A cabinet's base is a frame of four corner blocks joined by rails. This rail closes one side and carries the case's end wall.

Measured from the blocks' outer face and underside:
- The two blocks are 48 mm high and stand 268 mm apart. Each has two holes facing the rail, 10 mm across and 26 mm deep, 20 and 46 mm in from the outer face and 24 mm up.
- The case's end is 18 mm plywood. Its outer face lies 24 mm in, and it stands on the rail's top, level with the blocks. The case arrives finished, so it can be drawn down only from below. Two pilot holes, 3 mm across and 23 mm deep, go up into the middle of the plywood's lower edge, 80 mm to each side of the rail's middle.
- The end may press down with 1,400 N.
- The outer face shows and should have some traditional detail.
- The rail may reach 70 mm inward.

Two per cabinet, 120 a year.

This is a short beam that also shows. I saw it from cherry, 268 mm long and 48 mm high, and rout a 4 mm radius bead along its lower outer edge. The bead stops 2 mm behind the blocks' face; a flush joint would show every small misalignment.

Each end has two 10 mm holes, 26 mm deep, on the blocks' pattern, for 50 mm dowels. They are drilled in a jig.

Two screws hold the case down. They stand 33 mm in from the blocks' face, under the middle of the plywood. Counterbores 14 mm wide and 30 mm deep leave 18 mm of wood under the heads, so a 40 mm screw reaches 22 mm into the case.

The load is light for this section. With the bore's width taken off, 1,400 x 268 / 8 = 46,900 N·mm on 42 x 48² / 6 = 16,100 mm³ is 3 N/mm².

CAD program (CadQuery, mm):

```python
"""Short base rail."""

import cadquery as cq

PLY = 18
CLEAR = 4.5
DEPTH = 480
BLOCK, BLOCK_OUT, BASE_H = 118, 24, 48  # corner block, and how far it stands out from the case
BASE_SET, BEAD_R = 2, 4
BASE_RAIL_W = 60
DOWEL_D, DOWEL_L, DOWELS_Y = 10, 50, (20, 46)  # from the block's outer face
BASE_SCREWS_Y = (-80, 80)
BASE_BORE_D = 14
BASE_BORE = 30
BASE_D = DEPTH + BLOCK_OUT
SIDES = (-1, 1)

length = BASE_D - 2 * BLOCK
screws = BASE_SCREWS_Y
wall = PLY
front = BASE_SET + BEAD_R
back = BASE_SET + BASE_RAIL_W

# rail section with the bead along its lower front edge
rail = (
    cq.Workplane("YZ")
    .moveTo(front, 0)
    .lineTo(back, 0)
    .lineTo(back, BASE_H)
    .lineTo(front, BASE_H)
    .lineTo(front, 2 * BEAD_R)
    .threePointArc((BASE_SET, BEAD_R), (front, 0))
    .close()
    .extrude(length / 2, both=True)
)

# dowel holes in both ends
for end in SIDES:
    dowels = (
        cq.Workplane("YZ", origin=(end * length / 2, 0, 0))
        .pushPoints([(y, BASE_H / 2) for y in DOWELS_Y])
        .circle(DOWEL_D / 2)
        .extrude(-end * (DOWEL_L / 2 + 1))
    )
    rail = rail.cut(dowels)

# screw holes, counterbored from below
underside = cq.Plane(origin=(0, BLOCK_OUT + wall / 2, 0), xDir=(1, 0, 0), normal=(0, 0, -1))
rail = (
    rail.copyWorkplane(cq.Workplane(underside))
    .pushPoints([(x, 0) for x in screws])
    .cboreHole(CLEAR, BASE_BORE_D, BASE_BORE)
)

result = rail
```
